On a router's carriage a 9 kg belt reducer must hang out behind a 210 mm wide upright plate, over the crossbeam; 150 a year. Datum: the plate's rear face, its middle, and the level on which the reducer lies. The pinion's axis is 90 mm back. Round it the reducer needs M8 threads at ±82 mm, M6 at ±21 mm, 74 mm ahead, and M5 for a guard at ±15 mm, 43 mm ahead. Its 45 mm hub reaches 20 mm down and slides 4.5 mm. A 12 mm sensor stands at +85, 144 mm back. At 230 mm back, a cable chain's end has two M5 threads 38.5 mm apart at +80, and cables rise at -87. A housing, 210.6 mm wide inside, is screwed on from both sides 182 mm back. The pinion pushes sideways with up to 1.4 kN; its helical teeth add up to 0.5 kN up or down and 0.55 kN forward, 34 mm below that level. The reducer's weight lies about 200 mm back.

So many threads and bores in one flat part call for milled plate: 6061-T6, 15 mm thick, left bare, since anodising would insulate the earth lead's lug and the bolted faces. That thickness gives the M8 threads length, takes M6 threads in its edge, and still lets the hub stand 5 mm out below.

It is 210 mm wide like the carriage plate, so the housing slides over both with 0.3 mm a side, and 278 mm long to reach past the cables. Four M6 threads, 14 mm deep, in the front edge hold it to the plate. At the pinion's peak push, about 106 mm behind the joint, the outer screws, 176 mm apart, see about 0.7 kN each. The weight of reducer and shelf, 21 N m, and the helical teeth's downward and forward thrust, 53 and 10 N m, also bend the joint over its lower edge, 7.5 mm below the screws: 2.8 kN more on each of the four. The 3.5 kN in all is well under the 9 kN or so to which an M6 screw of class 8.8 is tightened.

The hub's hole is 55 mm, which leaves 5 mm all round for the adjustment. A rounded port of 28 x 72 mm passes the cables; it lies 4 mm inboard of them, for their bend. M5 threads in both side edges take the housing, and one M4 thread an earth lead.

The model, in CadQuery:

```python
"""Shelf. Reaches over the beam and carries the X reducer.

y = 0 is the carriage plate's front face, so its rear face, the brief's datum, lies at y = 20.
"""

import cadquery as cq

PITCH = {3: 0.5, 4: 0.7, 5: 0.8, 6: 1, 8: 1.25, 10: 1.5, 12: 1}  # M12 x 1 is the switches' fine thread
CORE = {3: 2.5, 4: 3.3, 5: 4.2, 6: 5, 8: 6.8, 10: 8.5, 12: 11}
CLEAR = {3: 3.4, 4: 4.5, 5: 5.5, 6: 6.6, 8: 9, 10: 11}
SWITCH_D = 12
X_CHAIN_W = 77
CHAIN_END = 45
SEAT_STOCK = 4
SHELF_EARTH = (-85, 165)
WALL_T = 15  # the shelf's thickness
DRIVE_OUTLINE = [(45, -42), (96, -15), (96, 15), (65, 45), (65, 178)]
DRIVE_BOLT_U = 82
HUB_D = 45
MESH_LIFT = 5
RACK_W = -45
SPRING_L = 26
ABUTMENT, ABUTMENT_HOLES = (60, 12, 20), 42
ABUTMENT_V = DRIVE_OUTLINE[0][1] - SPRING_L - ABUTMENT[1] / 2
CUP_SCREWS = [(-15, -43), (15, -43)]
PINION_Z = 622
NECK_Z = 313
PAD_T = 15
BEAM_TUBE = (120, 250, 6)
BEAM_Z = PINION_Z + NECK_Z + 2 * PAD_T
X_SEAT_BAR = (30, 16)
X_SEAT_T = X_SEAT_BAR[1] - SEAT_STOCK
HEAD_X, HEAD_Y, HEAD_Z = 10, 1362, 975  # the carriage plate's lower front edge
CARRIAGE = (210, 20, 522)
X_CHAIN_Y = 1612
X_CHAIN_X = 125
X_PINION_Y = 110
X_SWITCH = (85, 164)
SHELF_TOP = BEAM_Z + BEAM_TUBE[1] + X_SEAT_T - RACK_W - HEAD_Z
SHELF_REAR, SHELF_SCREW_XS, SHELF_WINDOW_X = 298, (-88, -44, 44, 88), -87
SHELF_PORT = (28, 72, 7)
SHELF_PORT_IN = 4
HOUSING_SCREWS = [(10, 355), (10, 451), (202, SHELF_TOP - WALL_T / 2)]
SIDES = (-1, 1)


def tapped(body, d, depth, plane, points=((0, 0),)):
    """A blind thread, with its core drilled three pitches deeper."""
    return (
        body.copyWorkplane(plane)
        .pushPoints(points)
        .cboreHole(CORE[d], d, depth, depth + 3 * PITCH[d])
    )


X_CHAIN_SCREWS = [
    (X_CHAIN_X - CHAIN_END + 10 - HEAD_X, X_CHAIN_Y - HEAD_Y + s * X_CHAIN_W / 4) for s in SIDES
]
SHELF_PORT_AT = (SHELF_WINDOW_X + SHELF_PORT_IN, X_CHAIN_Y - HEAD_Y, -WALL_T)

width, front = CARRIAGE[:2]

port = (
    cq.Workplane("XY", origin=SHELF_PORT_AT)
    .rect(SHELF_PORT[0], SHELF_PORT[1])
    .extrude(WALL_T)
    .edges("|Z")
    .fillet(SHELF_PORT[2])
)

part = (
    cq.Workplane("XY")
    .box(width, SHELF_REAR - front, WALL_T, centered=(True, False, False))
    .translate((0, front, -WALL_T))
    .cut(port)
    .pushPoints([(0, X_PINION_Y)])
    .hole(HUB_D + 2 * MESH_LIFT)
    .pushPoints([(s * DRIVE_BOLT_U, X_PINION_Y) for s in SIDES])
    .hole(8)
    .pushPoints([(s * ABUTMENT_HOLES / 2, X_PINION_Y + ABUTMENT_V) for s in SIDES])
    .hole(6)
    .pushPoints([(u, X_PINION_Y + v) for u, v in CUP_SCREWS])
    .hole(5)
    .pushPoints([X_SWITCH])
    .hole(SWITCH_D + 0.5)
    .pushPoints(X_CHAIN_SCREWS)
    .hole(CLEAR[5])
    .pushPoints([SHELF_EARTH])
    .hole(4)
)

part = tapped(
    part, 6, 14, cq.Workplane("XZ", origin=(0, front, 0)), [(x, -WALL_T / 2) for x in SHELF_SCREW_XS]
)
edge = (HOUSING_SCREWS[2][0], -WALL_T / 2)
part = tapped(part, 5, 10, cq.Workplane("YZ", origin=(width / 2, *edge)))
part = tapped(part, 5, 10, cq.Workplane("ZY", origin=(-width / 2, *edge)))

result = part
```
